Rows of spikes run along the dinosaur's back and sides in three sizes. The large ones are 126 mm tall and the small ones 60 mm; you're doing the size between, which is the commonest: 68 on each animal, so 2040 a year.

They're glued to soft hide, mostly pressed 6 to 11 mm into it. A few stand on the folded covers of the joints, where the only smooth spot is about 55 mm across. They should lean back toward the tail. Visitors reach them, and some sit at head height, so they must bend rather than hurt. Rain and sun all season.

At 2040 a year this piece should drop out of its mould without trimming, and that shapes it. It is pressed from skinned foam, coloured through its skin, in a mould that parts only at the flat root.

The height is 86 mm, about the geometric mean of 126 and 60, so the three sizes step evenly. The root is an oval of 52 x 40 mm, which just fits the smooth spot on a joint's cover.

The tip curves back by 13 mm. The body tapers faster than it curves: its rear edge still moves inward, from 26 mm off the centre at the root to about 17 mm at the tip. So no side overhangs, and the spike pulls straight out. The tip is blunt, about 7 x 6 mm, and soft.

The section has 18 sides, with every second corner drawn in by 1.2%, which gives faint ridges from root to tip.

The model, in build123d:

```python
"""Medium spike."""

import math
from build123d import *

SPIKE_FLUTES = (9, (0, 0.012))
SPIKES = {"Large spike": (126, 62, 46, 12), "Medium spike": (86, 52, 40, 13), "Small spike": (60, 38, 30, 8)}


def facet(*corners):
    return Face(Wire.make_polygon(corners))


def closed(faces):
    """The solid that a set of faces shuts in."""
    solid = Solid(Shell(faces))
    return solid if solid.volume > 0 else Solid(solid.wrapped.Reversed())


def fluted(length, long, wide, bend, flutes, outline):
    """A horn or spike standing on z = 0, fluted from root to tip; outline: the shares of its length, of its width and of its bend at each ring."""
    count, depths = flutes
    star = [polar((1 - depth) / 2, 360 * k / count / len(depths)) for k, depth in enumerate(depths * count)]
    rings = [[(bend * aside + long * size * p.X, wide * size * p.Y, length * t) for p in star] for t, size, aside in outline]
    sides = [facet(low[k - 1], low[k], high[k], high[k - 1]) for low, high in zip(rings, rings[1:]) for k in range(len(star))]
    return closed([*sides, facet(*rings[0]), facet(*rings[-1])])


def polar(length, angle):
    return Vector(length * math.cos(math.radians(angle)), length * math.sin(math.radians(angle)))


name = "Medium spike"

with BuildPart() as point:
    add(fluted(*SPIKES[name], SPIKE_FLUTES, [(t, 1 - 0.86 * t ** 1.5, t * t) for t in (0, 0.42, 0.75, 1)]), clean=False)

result = point.part
```
